Turning column of a 50 kg robot arm, between base reducer and shoulder. Datum: base axis at floor level; x forward, z up, mm.
- Base reducer output: face z 250, rim Ø284; on Ø252 13 M12 threads, a 10 mm locating pin at 225° and, from −30° to 30°, five through holes.
- On the reducer's input sleeve a gear, Ø215, z 274 to 299 with screws. Its pinion, Ø65, z 260 to 322, stands 135 from the axis at 120°.
- Pinion motor, shaft down: 130 flange at z 331, pilot Ø110.
- Shoulder axis: along y, at x 145, z 540. Reducer flange Ø304 bears at y −62, 16 M10 on Ø286; body Ø268 to y −20. Motor on the same axis, its shaft carrying the reducer's input gear: 180 flange at y 42, pilot Ø114.3.
- Harness passes up the base axis, Ø64, in a tube that ends in this piece: Ø69, to z 317.
- Peak torque: shoulder 7,900 N m, base 3,550.
- The arm swings −60° to +125°, then must meet metal. Its neck begins 207 out, 240 wide and y −135 to 20, and grows to 272 wide and y −140 to 62 at 263 out; a rib 36 wide, y −84 to −26, starts at 182.
- Both drives run in grease.
- The base turns 180° each way, then a dog under the front of this piece meets a stop: face z 254, two M10 on Ø420, 15° apart.
- Cable bracket: at z 331, two M8 at x −154, y −35 and −90.
- 150 a year.

Two axes at right angles, two gear rooms and 7,900 N m call for one stiff piece, so I cast it in ductile iron. Sand suits 150 a year and this size.

The shoulder stands on a cheek from y −76 to 42. Below the reducer's ring it is cored from behind, which leaves a 40 mm web and two 22 mm gussets under the motor. At its waist the web is about 150 mm long. Alone it would see 7,900,000 / (40 × 150² / 6) = 53 MPa, which ductile iron bears easily.

The gear room has a radius of about 113, some 5 clear of the teeth, under a 19 mm roof. Thirteen screws go in from above. Five come from below, where the cheek's foot covers the circle.

The reducer's bore and the motor's pilot are bored in line, as the input gear rides on the motor shaft. A lug in front and one behind, cast on, stop the arm. Seats have 3 mm of machining stock; the rest is painted.

The part in build123d (millimetres):

```python
"""Turret. S is the base axis, L the shoulder axis."""

import math
from collections import namedtuple
from dataclasses import dataclass
from functools import cache
from build123d import *

L_X, L_Z = 145, 540
STOCK = 3  # on the machined faces of castings
DRAFT = 1.5
LEAD_IN = 0.5
PILOT_PLAY, SEAT_PLAY = 0.02, 0.07  # on the radius of a turned pilot, and of a milled seat in a link
CUTTER_R = 10  # the corners of milled flats
UP, DOWN = (Align.CENTER, Align.CENTER, Align.MIN), (Align.CENTER, Align.CENTER, Align.MAX)
Thread = namedtuple("Thread", "pitch clear head sink")
M = {3: Thread(0.5, 3.4, 5.5, 6.5), 4: Thread(0.7, 4.5, 7, 8), 5: Thread(0.8, 5.5, 8.5, 10), 6: Thread(1, 6.6, 10, 11), 8: Thread(1.25, 9, 13, 15),
     10: Thread(1.5, 11, 16, 18), 12: Thread(1.75, 13.5, 18, 20), 16: Thread(2, 17.5, 24, 26), 20: Thread(2.5, 22, 30, 33)}


def polar(r, angles):
    return [(r * math.cos(math.radians(a)), r * math.sin(math.radians(a))) for a in angles]


def evenly(count, first=0):
    return [first + 360 * k / count for k in range(count)]


def facing(way, at, u=0, v=0):
    """The plane at that coordinate which looks along way ("+X" to "-Z"); u and v shift its origin along the other two axes."""
    sign, k = (1 if way[0] == "+" else -1), "XYZ".index(way[1])
    origin = [u, v]
    origin.insert(k, at)
    return Plane(origin, x_dir=(0, 1, 0) if k == 0 else (1, 0, 0), z_dir=[sign * (i == k) for i in range(3)])


@dataclass
class Holes:
    """Like holes that go in from a plane. A thread is drawn at its major diameter; a counterbore has its floor on the plane and is open for rise above it."""
    plane: Plane
    spots: list
    d: float
    depth: float
    kind: str = "drill"  # "drill", "tap" or "ream"
    through: bool = False
    sink: float = 0
    rise: float = 0
    pitch: float = 0
    drilled: float = 0  # the depth of the drill under a thread or a reamed hole
    notches: list = ()  # the angle toward which each counterbore is open

    def __post_init__(self):
        if self.kind == "tap":
            self.pitch = self.pitch or M[self.d].pitch
        self.core = round(self.d - self.pitch + 1e-6, 1) if self.kind == "tap" else self.d - 0.2 * (self.kind == "ream")
        self.drilled = self.drilled or self.depth + (0 if self.through or self.kind == "drill" else 2.5 * self.pitch + 0.5 if self.kind == "tap" else 1)


def tapped(plane, spots, m, depth, through=False, **more):
    return Holes(plane, spots, m, depth, "tap", through, **more)


def reamed(plane, spots, d, depth, through=False, **more):
    return Holes(plane, spots, d, depth, "ream", through, **more)


def cleared(plane, spots, m, grip, rise=0, sink=0):
    """Clearance holes for screws whose heads bear on the plane."""
    return Holes(plane, spots, M[m].clear, grip, through=True, sink=(sink or M[m].sink) * bool(rise), rise=rise)


@dataclass
class Seat:
    """A round seat: faced to the radius face on its plane, then bored in steps of (radius, depth). The step numbered pilot has a lead-in."""
    plane: Plane
    face: float
    steps: list
    pilot: int = 0
    clear: float = 16  # how far the facing reaches above the plane


@dataclass
class Flat:
    """A milled flat or slot: a rectangle with round corners about the plane's origin."""
    plane: Plane
    length: float
    width: float
    corner: float = CUTTER_R


class Round(float):
    """The radius of a rounded corner in a turned shape."""


BOND = 0.04
S_CARRIER_R = 142
S_OUT = 250
S_OUT_SCREWS, S_OUT_DOWEL = polar(126, (60, 75, 165, 180, 195, 210, 240, 255, 270, 285, 300)), polar(126, [225])
S_SUNK_SCREWS, S_UNDER_SCREWS = polar(126, (90, 150)), polar(126, range(-30, 31, 15))  # under the motor's flange, and from below into the cheek's foot
S_HOME = [(-192, 92)]  # a pin drops through the deck into the base
DOG_R, DOG_STEP, DOG_TRACK = 210, 15, (196, 223, 2)  # the circle of its screws and their angle apart; the track that is faced for it: radii and depth
MODULE = 2.5
GEAR_TEETH = 84
PINION_TEETH = 24
S_MOTOR_ANGLE, S_MOTOR_Z = 120, 331
S_MOTOR_AT = polar(MODULE * (GEAR_TEETH + PINION_TEETH) / 2, [S_MOTOR_ANGLE])[0]
PINION_Z = 272
CHAMBER_R, CHAMBER_TOP, POCKET_R, POCKET_Z = 113, 303, 38, 258  # the rooms of gear and pinion
S_TUBE_R = 34.5
S_TUBE_BORE = 32
S_TUBE_TOP = 317
Servo = namedtuple("Servo", "flange pilot bolt_r bolt_m body_r body_l cap_r cap_l shaft_r shaft_l key")
S_MOTOR = Servo(130, 55, 72.5, 8, 62, 195, 44, 48, 14, S_MOTOR_Z - PINION_Z, (8, 7, 36))
L_MOTOR = Servo(180, 57.15, 100, 12, 79, 166, 45, 48, 17.5, 79, (10, 8, 40))
MOTOR_PILOT_H = 5
DECK_R, DECK_Z0, DECK_Z1 = 228, 252, 275
DECK_BOSS_R, DECK_SEAT = 178, 245
EAR_R, EAR_AT, EAR_ANGLE = 40, 222, 48
HUMP, HUMP_AT, HUMP_TOP = (308, 381, 102), (-18, 8), 322  # over the S gears: length, width, corner
PAD_X, PAD_Y, PAD_W, PAD_Z = 104, 238, 42, (268, 306)  # for the transport brackets
SIDE_PAD, SIDE_PAD_TAPS = (-9, -186, 86, 316), [(-15, z) for z in (293, 306)]  # on the hump's near side: x, y, length, top
BRACKET_PAD, BRACKET_SCREWS = (-156, -62, 34, 96), [(-154, -35), (-154, -90)]
DOG_SCREWS = polar(DOG_R, (-DOG_STEP / 2, DOG_STEP / 2))
DOG_HOLES = polar(DOG_R, [90 - DOG_STEP, 90, 270 - DOG_STEP, 270, 270 + DOG_STEP])  # a further dog on two of these restricts S to +100, or to -85 or -100 degrees
DECK_HOLES = polar(198, (315, 330))  # for the user's fittings
CHEEK_FACE, CHEEK_BACK = -76, 42
CHEEK_ROWS = [(-79, 167, [(297, 470), (245, 400), (205, 335), (212, 268)]), (-35, 167, [(302, 468), (258, 392), (214, 328), (218, 268)]),
              (8, 162, [(316, 465), (268, 384), (224, 322), (220, 268)]), (45, 142, [(316, 462), (272, 380), (228, 320), (216, 268)])]
CHEEK_HEEL = [(64, 385), (50, 268)]  # the rear flank
GUSSET, GUSSET_X, GUSSET_T = [(30, 270), (150, 270), (142, 300), (56, 425), (30, 425)], (96, 152), 22  # under the L motor
CHEEK_POCKET, CHEEK_WEB, CHEEK_RING = [(107, 322), (132, 322), (132, 284), (190, 284), (192, 342), (238, 400), (284, 462), (280, 490), (107, 490)], 40, 150  # cored from behind
DECK_GROOVE, DECK_GROOVE_ARCS = (148, 163, 300), [(55, 41), (140, 163)]  # cored from below: radii and top; start and arc
STOP_LUG, STOP_Y = [(180, 268), (236, 268), (236, 286), (212, 318), (206, 344), (180, 352)], (-58, -20)
REAR_STOP, REAR_LUG = -63, [(150, 0), (198, 0), (194, 26), (150, 46)]  # the lug: along the arm at that angle, and back from the rib's flank
REAR_RIB_W = 36
L_SEAT = -62
L_REAR = -20
L_FLANGE_R = 152
L_CASE_R = 134
L_CASE_SCREWS = polar(143, evenly(16, 11.25))
L_CHAMBER = (120, 6)
L_OUTLET = (185, 436)  # x and z of the grease outlet on the motor's side
HOME_PIN = 6
L_HOME = [(168, -50), (168, -112)]
S_MOTOR_SEAT, L_MOTOR_SEAT = facing("+Z", S_MOTOR_Z).rotated((0, 0, S_MOTOR_ANGLE)).shift_origin((*S_MOTOR_AT, S_MOTOR_Z)), facing("+Y", CHEEK_BACK, L_X, L_Z)


def motor_seat(m, plane, wall):
    return tapped(plane, polar(m.bolt_r, evenly(4, 45)), m.bolt_m, 1.25 * m.bolt_m + 8), Seat(plane, 0, [(m.pilot + PILOT_PLAY, wall)])


def radial(r, angle, z):
    """The plane that looks outward at that place on a cylinder."""
    (x, y), = polar(1, [angle])
    return Plane((r * x, r * y, z), x_dir=(0, 0, 1), z_dir=(x, y, 0))


def home_hole(axis, angle, r, at):
    """A gauge hole in a link's round, at that angle about the axis, which is a plane's z."""
    return reamed(Plane(axis.location * radial(r, angle, at).location), [(0, 0)], HOME_PIN, 9, drilled=9.5)


def named(**features):
    return namedtuple("Work", features)(**features)


DOG_SEAT = facing("-Z", DECK_Z0 + DOG_TRACK[2])
S_MOTOR_TAPS, S_MOTOR_PILOT = motor_seat(S_MOTOR, S_MOTOR_SEAT, MOTOR_PILOT_H + 2)
L_MOTOR_TAPS, L_MOTOR_PILOT = motor_seat(L_MOTOR, L_MOTOR_SEAT, CHEEK_BACK - L_CHAMBER[1] + STOCK + 1)
TURRET_WORK = named(
    s_seat=Seat(facing("-Z", DECK_SEAT), DECK_BOSS_R + 3, [(S_CARRIER_R + SEAT_PLAY, S_OUT - DECK_SEAT)], clear=6),
    tube=Seat(facing("-Z", CHAMBER_TOP), 0, [(S_TUBE_R + BOND, S_TUBE_TOP - CHAMBER_TOP), (S_TUBE_BORE, HUMP_TOP - CHAMBER_TOP + 1)]),
    s_pad=Flat(S_MOTOR_SEAT, S_MOTOR.flange + 30, S_MOTOR.flange + 30), s_pilot=S_MOTOR_PILOT, s_motor=S_MOTOR_TAPS,
    bracket_pad=Flat(facing("+Z", S_MOTOR_Z, *BRACKET_PAD[:2]), BRACKET_PAD[2] + 16, BRACKET_PAD[3] + 16), bracket=tapped(facing("+Z", S_MOTOR_Z), BRACKET_SCREWS, 8, 18),
    carrier=cleared(facing("+Z", HUMP_TOP - 2), S_OUT_SCREWS, 12, HUMP_TOP - 2 - S_OUT, 3), dowel=reamed(facing("-Z", S_OUT), [(x, -y) for x, y in S_OUT_DOWEL], 10, 11),
    sunk=cleared(facing("+Z", S_MOTOR_Z - 13), S_SUNK_SCREWS, 12, S_MOTOR_Z - 13 - S_OUT, 13), under=tapped(facing("-Z", S_OUT), S_UNDER_SCREWS, 12, 23),
    s_home=reamed(facing("+Z", DECK_Z1), S_HOME, 8, DECK_Z1 - DECK_Z0, True), l_home=home_hole(facing("+Y", 0, L_X, L_Z), 180, *L_HOME[0]),
    grease=tapped(facing("+Z", HUMP_TOP), [(-30, -78), (-78, -36)], 10, HUMP_TOP - CHAMBER_TOP, True), deck=tapped(facing("+Z", DECK_Z1), DECK_HOLES, 10, DECK_Z1 - DECK_Z0, True),
    dog=tapped(DOG_SEAT, DOG_SCREWS, 10, 17), more_dogs=tapped(DOG_SEAT, [(x, -y) for x, y in DOG_HOLES], 10, DECK_Z1 - DOG_SEAT.origin.Z, True),
    l_seat=Seat(facing("-Y", CHEEK_FACE, L_X, L_Z), 172, [(L_FLANGE_R + 0.5, L_SEAT - CHEEK_FACE), (L_CASE_R + PILOT_PLAY, L_REAR + 4 - CHEEK_FACE)], 1),
    l_case=tapped(facing("-Y", L_SEAT, L_X, L_Z), L_CASE_SCREWS, 10, 19),
    l_back=Flat(L_MOTOR_SEAT, L_MOTOR.flange + 12, L_MOTOR.flange + 12), l_pilot=L_MOTOR_PILOT, l_motor=L_MOTOR_TAPS,
    l_outlet=tapped(facing("+Y", CHEEK_BACK + STOCK, *L_OUTLET), [(0, 0)], 10, 14, drilled=CHEEK_BACK + STOCK - L_CHAMBER[1] + 1),
    side_taps=tapped(facing("-Y", SIDE_PAD[1]), SIDE_PAD_TAPS, 5, 10),
    near_pads=Flat(facing("-Y", -PAD_Y, 0, 286), 290, 110), near_taps=tapped(facing("-Y", -PAD_Y), [(x, z) for x in (-PAD_X, PAD_X) for z in PAD_Z], 12, 22),
    far_pads=Flat(facing("+Y", PAD_Y, 0, 286), 290, 110), far_taps=tapped(facing("+Y", PAD_Y), [(x, -z) for x in (-PAD_X, PAD_X) for z in PAD_Z], 12, 22))


def chamfered(points):
    """The (radius, z) corners of a turned shape. A third number chamfers that corner; a Round gives the two ends of its arc."""
    corners = []
    for before, (r, z, *edge), after in zip(points[-1:] + points, points, points[1:] + points[:1]):
        corners += [(r + (p[0] - r) * edge[0] / math.dist(p[:2], (r, z)), z + (p[1] - z) * edge[0] / math.dist(p[:2], (r, z))) for p in (before, after)] if edge else [(r, z)]
    return corners


def half_section(points):
    with BuildSketch(Plane.XZ) as sketch:
        with BuildLine():
            Polyline(*chamfered([corner[:2] if isinstance(corner[-1], Round) else corner for corner in points]), close=True)
        make_face()
        for r, z, radius in (corner for corner in points if isinstance(corner[-1], Round)):
            fillet(vertices().sort_by_distance((r, z, 0))[0], radius)
    return sketch.sketch


def turned(points):
    with BuildPart() as part:
        revolve(half_section(points), Axis.Z)
    return part.part


def ring(r0, r1, z0, z1):
    return turned([(r0, z0), (r1, z0), (r1, z1), (r0, z1)])


def hole_tools(h):
    r, core, past = h.d / 2, h.core / 2, 0.5 * h.through
    points = [(0, h.rise), (h.sink / 2, h.rise), (h.sink / 2, 0), (r, 0)] if h.sink else [(0, h.rise), (r, h.rise)]
    points.append((r, -h.depth - past))
    if h.drilled > h.depth:
        points += [(core, -h.depth), (core, -h.drilled)]
    points.append((0, -h.drilled - (past or core * math.tan(math.radians(31)))))
    tool = turned(points)
    if h.notches:
        tool += Solid.make_box(h.sink, h.sink, h.rise, Plane((0, -h.sink / 2, 0)))
    return [tool.moved(h.plane.location * Pos(*spot) * Rot(0, 0, turn)) for spot, turn in zip(h.spots, h.notches or [0] * len(h.spots))]


def seat_tool(seat):
    points, z = [(0, seat.clear)] + ([(seat.face, seat.clear), (seat.face, 0)] if seat.face else []), 0
    for k, (r, depth) in enumerate(seat.steps):
        if k == seat.pilot:
            points += [(r + LEAD_IN, seat.clear)] * (len(points) == 1) + [(r + LEAD_IN, z), (r, z - LEAD_IN)]
        else:
            points.append((r, z if len(points) > 1 else seat.clear))
        z = -depth
        points.append((r, z))
    return turned(points + [(0, z)]).moved(seat.plane.location)


def flat_tool(flat):
    with BuildPart() as tool:
        with BuildSketch(flat.plane):
            if flat.corner < flat.width / 2:
                RectangleRounded(flat.length, flat.width, flat.corner)
            else:
                SlotOverall(flat.length, flat.width)
        extrude(amount=20)
    return tool.part


def machine(work):
    """Takes the flats, seats and holes off the part that is being built."""
    for feature in work:
        if not isinstance(feature, Holes):
            add(flat_tool(feature) if isinstance(feature, Flat) else seat_tool(feature), mode=Mode.SUBTRACT)
    add([tool for feature in work if isinstance(feature, Holes) for tool in hole_tools(feature)], mode=Mode.SUBTRACT)


@cache
def cheek_skin():
    with BuildPart() as cheek:
        for y, r, flank in CHEEK_ROWS:
            with BuildSketch(facing("-Y", y)):
                with BuildLine():
                    top = CenterArc((L_X, L_Z), r, 10, 195)
                    Spline(top @ 0, *flank, tangents=[-(top % 0), (0, -1)])
                    Spline(top @ 1, *CHEEK_HEEL, tangents=[top % 1, (-0.3, -1)])
                    Line(flank[-1], CHEEK_HEEL[-1])
                make_face()
        loft()
        with BuildSketch(facing("-Y", CHEEK_FACE + CHEEK_WEB)):
            Polygon(*CHEEK_POCKET, align=None)
            with Locations((L_X, L_Z)):
                Circle(CHEEK_RING, mode=Mode.SUBTRACT)
            with Locations((GUSSET_X[1], L_Z)):
                Rectangle(GUSSET_T, 2 * L_Z, mode=Mode.SUBTRACT)
        extrude(amount=-120, mode=Mode.SUBTRACT)
        with BuildSketch(facing("-Y", STOP_Y[1])):
            Polygon(*STOP_LUG, align=None)
            fillet(vertices().group_by(Axis.X)[-1].sort_by(Axis.Y)[-1], 5)
        with BuildSketch(facing("-Y", STOP_Y[1], L_X, L_Z).rotated((0, REAR_STOP - 90, 0))):
            with Locations((0, REAR_RIB_W / 2)):
                Polygon(*REAR_LUG, align=None)
            fillet(vertices().sort_by(Axis.X)[-2], 5)
        extrude(amount=STOP_Y[1] - STOP_Y[0])
        for x in GUSSET_X:
            with BuildSketch(facing("+X", x)):
                Polygon(*GUSSET, align=None)
            extrude(amount=GUSSET_T / 2, both=True)
    return cheek.part


@cache
def deck_skin():
    with BuildPart() as hump:
        with BuildSketch(Plane.XY.offset(DECK_Z0)):
            with Locations(HUMP_AT):
                RectangleRounded(*HUMP)
            with GridLocations(2 * PAD_X, 2 * (PAD_Y + 2 * STOCK - 0.5 - 65), 2, 2):
                RectangleRounded(PAD_W, 130, 9)
            fillet([v for v in vertices() if abs(abs(abs(v.X) - PAD_X) - PAD_W / 2) < 0.01 and abs(v.Y) < PAD_Y - 10], 12)
        extrude(amount=HUMP_TOP - DECK_Z0, taper=2.5)
        fillet(edges().group_by(Axis.Z)[-1], 5)
    with BuildPart() as deck:
        with BuildSketch(Plane.XY.offset(DECK_Z0)):
            Circle(DECK_R)
            with Locations(*polar(EAR_AT, (EAR_ANGLE, -EAR_ANGLE))):
                Circle(EAR_R)
            fillet([v for v in vertices() if abs(math.hypot(v.X, v.Y) - DECK_R) < 0.01 and abs(v.Y) > 1], 25)
        extrude(amount=DECK_Z1 - DECK_Z0, taper=3)
        fillet(edges().group_by(Axis.Z)[-1], 3)
        add(hump.part)
        with BuildSketch(facing("+Z", DECK_Z1 - 1, *SIDE_PAD[:2])):
            RectangleRounded(SIDE_PAD[2], 20, 3, align=(Align.CENTER, Align.MIN))
        extrude(amount=SIDE_PAD[3] - DECK_Z1 + 1, taper=DRAFT)
        with Locations((0, 0, DECK_Z0)):
            Cone(DECK_BOSS_R - 3, DECK_BOSS_R, DECK_Z0 - DECK_SEAT + STOCK, align=DOWN)
        with BuildSketch(S_MOTOR_SEAT.offset(DECK_Z1 - 1 - S_MOTOR_Z)):
            RectangleRounded(S_MOTOR.flange + 10, S_MOTOR.flange + 10, 14)
        with BuildSketch(facing("+Z", DECK_Z1 - 1, *BRACKET_PAD[:2])):
            RectangleRounded(BRACKET_PAD[2] + 4, BRACKET_PAD[3] + 4, 10)
        extrude(amount=S_MOTOR_Z + STOCK - DECK_Z1 + 1, taper=2)
    return deck.part


@cache
def gear_room():
    with BuildPart() as room:
        revolve(half_section([(0, DECK_SEAT - 6), (CHAMBER_R + 2, DECK_SEAT - 6), (CHAMBER_R - 1, CHAMBER_TOP, 4), (0, CHAMBER_TOP)]), Axis.Z)
        r0, r1, top = DECK_GROOVE
        for start, arc in DECK_GROOVE_ARCS:
            revolve(half_section([(r0, DECK_SEAT - 6), (r1, DECK_SEAT - 6), (r1 - 1.5, top, 3), (r0 + 1.5, top, 3)]).rotate(Axis.Z, start), Axis.Z, arc)
        with Locations((*S_MOTOR_AT, POCKET_Z)):
            Cone(POCKET_R, POCKET_R + 3, S_MOTOR_Z + 6 - POCKET_Z, align=UP)
    return room.part


@cache
def grease_room():
    with BuildPart() as room:
        with Locations(facing("+Y", L_REAR - 10, L_X, L_Z)):
            Cone(L_CHAMBER[0] + 10, L_CHAMBER[0], L_CHAMBER[1] - L_REAR + 10, align=UP)
    return room.part


with BuildPart() as turret:
    add([deck_skin(), cheek_skin()])
    add([gear_room(), grease_room()], mode=Mode.SUBTRACT)
    add(ring(*DOG_TRACK[:2], DECK_SEAT, DOG_SEAT.origin.Z), mode=Mode.SUBTRACT)
    machine(TURRET_WORK)

result = turret.part
```
